A robot's forearm leaves its elbow joint at a right angle, and this link makes the turn. The datum is the joint's axis and the plane on which the joint's flange seats.

The flange is a 101.95 mm spigot, 10 mm long, with eight radial M4 countersunk screws 4.9 mm from its seat and a 4 mm pin at 47.5 mm radius. The outside there is Ø116, with a 16 mm long ring-and-band seat on Ø111. Past its seat the flange's hub and screw heads reach up to 5.5 mm into the link, within Ø84.

The forearm's axis crosses the joint's axis 60.7 mm beyond the seat. The forearm tube bears on an end face 73.5 mm from the joint's axis. Its spigot is 75.95 mm across and 13.2 mm long, with eight radial M4 at 67.75 mm and a 4 mm pin at 34.5 mm radius. Outside it is Ø89, with an 11.5 mm band seat on Ø85. Both pins lie square to the plane of the bend, on opposite sides. Seen from the joint, with the forearm to the right, the flange's pin is above and the tube's below. The screws of each ring are evenly spaced, the first 22.5° from the plane of the bend.

Cables pass through. A slipping brake brings up to 532 N m. 1,000 a year.

Two round sockets at a right angle, with cables between them, call for a hollow bend. It is cast in A356 round a sand core, in a gravity die. Both necks are then turned and their holes drilled in a jig.

The sockets lie close to where the axes cross, so there is no room for a bend of even radius. Instead the round sections fan out about a tight inner corner and shrink from Ø116 to Ø89 on the way. The outside stays smooth and the cable room wide. The wall of the bend is about 5.5 mm.

The forearm's socket is the weakest ring, 85 mm outside and 76 inside. At 532 N m it sees 532,000 / 21,800 = 24 MPa before the screw holes are counted. Behind each socket a shoulder stays for the clocking pin, and leaves openings of 89 and 63 mm for the cables.

The model, in FreeCAD:

```python
"""Elbow. z runs along the axis of the elbow joint, J3, toward that joint, and x toward the forearm; z = 0 is the root of the joint's neck, 6 mm beyond the flange's seat."""

import math
import FreeCAD as App
import Part
from FreeCAD import Vector

WRIST_OFFSET = 156.3  # J5 beside J1
WRIST_LENGTH = 106  # J4 to J6 along J5, and forearm to J5 along J4
FOREARM_OFFSET = WRIST_OFFSET - WRIST_LENGTH
LEAD_IN = 0.5
CLEARANCE = {2.5: 2.9, 3: 3.4, 4: 4.5, 5: 5.5, 6: 6.6, 10: 11}
SINK = 2.24  # ISO 10642 head over its thread
SUNK = 0.3  # countersunk heads lie this far under a round face
DRILL_POINT = 0.3  # length of a 118 degree point over its diameter


class Neck:
    """The socket on which two links meet: the other link's spigot enters it, a diamond pin clocks it, and a band hides the radial screws."""

    def __init__(self, d, length, outside, bore, seat, screw_size, screw_count, pin):
        self.d = d  # the link's outside at the seam
        self.length = length
        self.outside = outside
        self.bore = bore
        self.seat = seat  # where the bore ends in a shoulder, from the neck's root
        self.screw_size = screw_size
        self.screw_count = screw_count
        self.pin = pin  # the diamond pin, half in the shoulder and half in the spigot

    @property
    def screw_z(self):
        """The middle of the overlap, unless the countersink would break the neck's end there."""
        return min((self.length + max(self.seat, 0)) / 2, self.length - 0.6 - SINK * self.screw_size / 2)

    @property
    def mouth_r(self):
        return self.bore / 2 - self.pin[0] - 2.5

    @property
    def back(self):
        """Where the shoulder ends inside the link."""
        return min(-3, self.seat - 7)


LARGE_PORT_Z = 105
MEDIUM_NECK = Neck(116, 16, 111, 102, 6, 4, 8, (4, 10))
MEDIUM_PORT_Z = 80
FOREARM_ROOT = Neck(89, 11.5, 85, 76, -2, 4, 8, (4, 10))
SHOULDER_REACH = 80
ELBOW_REACH = 62
ELBOW_WALL = 4.5


def polar(r, angle, z=0.0):
    return Vector(r * math.cos(math.radians(angle)), r * math.sin(math.radians(angle)), z)


def turned(points, on):
    """A solid of revolution from (radius, height) points, about the z axis of the placement."""
    outline = [Vector(r, 0, z) for r, z in points]
    face = Part.Face(Part.makePolygon(outline + outline[:1]))
    return face.revolve(Vector(0, 0, 0), Vector(0, 0, 1), 360).transformed(on.toMatrix())


def drilled(at, along, d, depth, sink=0, ream=0):
    """What drill and countersink take out, from the point at, in the direction along."""
    r = (ream or d) / 2
    mouth = [(sink / 2, -1), (sink / 2, 0), (r, sink / 2 - r)] if sink else [(r, -1)]
    on = App.Placement(at, App.Rotation(Vector(0, 0, 1), along))
    return turned([(0, -1)] + mouth + [(r, depth), (0, depth + DRILL_POINT * d)], on)


def neck_bores(neck, on):
    size = neck.screw_size
    bores = []
    for k in range(neck.screw_count):
        angle = (k + 0.5) * 360 / neck.screw_count
        at = on.multVec(polar(neck.outside / 2 - SUNK, angle, neck.screw_z))
        way = on.Rotation.multVec(polar(-1, angle))
        bores.append(drilled(at, way, CLEARANCE[size], (neck.outside - neck.bore) / 2 + 0.5, sink=SINK * size))
    d, length = neck.pin
    at = on.multVec(polar((neck.bore - d) / 2 - 1.5, 90, neck.seat))
    way = on.Rotation.multVec(Vector(0, 0, -1))
    bores.append(drilled(at, way, d - 0.2, length / 2 + 1, ream=d))
    return bores


def make_neck(neck, on):
    """The neck before its socket is bored."""
    r, edge = neck.outside / 2, 0.3
    return turned([(neck.mouth_r, 0), (r, 0), (r, neck.length - edge), (r - edge, neck.length), (neck.mouth_r, neck.length)], on)


def make_socket(neck, on):
    r = neck.bore / 2
    return turned([(0, neck.seat), (r, neck.seat), (r, neck.length - LEAD_IN), (r + LEAD_IN + 0.2, neck.length + 0.2), (0, neck.length + 0.2)], on)


ARM_SIDE = SHOULDER_REACH + LARGE_PORT_Z  # the upper tube's axis beside J1
ELBOW_DROP = ARM_SIDE - MEDIUM_PORT_Z - FOREARM_OFFSET
# z along the forearm, x up
ELBOW_PORT = App.Placement(Vector(ELBOW_REACH, 0, -ELBOW_DROP), App.Rotation(Vector(1, 0, 1), 180))
ELBOW_NECKS = ((MEDIUM_NECK, App.Placement()), (FOREARM_ROOT, ELBOW_PORT))


def elbow_bend(wall=0.0, steps=8):
    """Round sections that fan out from the J3 ring to the forearm, about the sharp inside of the bend."""
    big, small, sections = MEDIUM_NECK.d / 2, FOREARM_ROOT.d / 2, []
    for k in range(steps + 1):
        turn = math.pi / 2 * k / steps
        inside = Vector(ELBOW_REACH - (ELBOW_REACH - big) * math.cos(turn), 0, (small - ELBOW_DROP) * math.sin(turn))
        across = Vector(-math.cos(turn), 0, -math.sin(turn))
        r = big - (big - small) * (k / steps) ** 2 * (1.5 - 0.5 * k / steps)
        circle = Part.Circle(inside + across * r, Vector(math.sin(turn), 0, -math.cos(turn)), r - wall)
        circle.XAxis = across * -1  # every seam on the inside of the bend
        sections.append(Part.Wire(circle.toShape()))
    return Part.makeLoft(sections, True, False, False, 8)


def elbow_room():
    """The core: the bend's hollow, less a collar behind the forearm's socket, and the mouths of both necks."""
    bore_r, outside_r, back = FOREARM_ROOT.mouth_r, FOREARM_ROOT.outside / 2, FOREARM_ROOT.back
    collar = turned([(bore_r, back), (outside_r, back), (outside_r, 0), (bore_r, 0)], ELBOW_PORT)
    room = elbow_bend(ELBOW_WALL + 1).cut(collar)
    for neck, on in ELBOW_NECKS:
        mouth = turned([(0, -1), (neck.mouth_r, -1), (neck.mouth_r, neck.length), (0, neck.length)], on)
        room = room.fuse(mouth)
    return room.removeSplitter()


def make_elbow():
    elbow = elbow_bend().cut(elbow_room())
    for neck, on in ELBOW_NECKS:
        elbow = elbow.fuse(make_neck(neck, on)).removeSplitter()
        elbow = elbow.cut(make_socket(neck, on))
    bores = [bore for neck, on in ELBOW_NECKS for bore in neck_bores(neck, on)]
    return elbow.cut(bores).removeSplitter()


result = make_elbow()
Part.show(result)
```
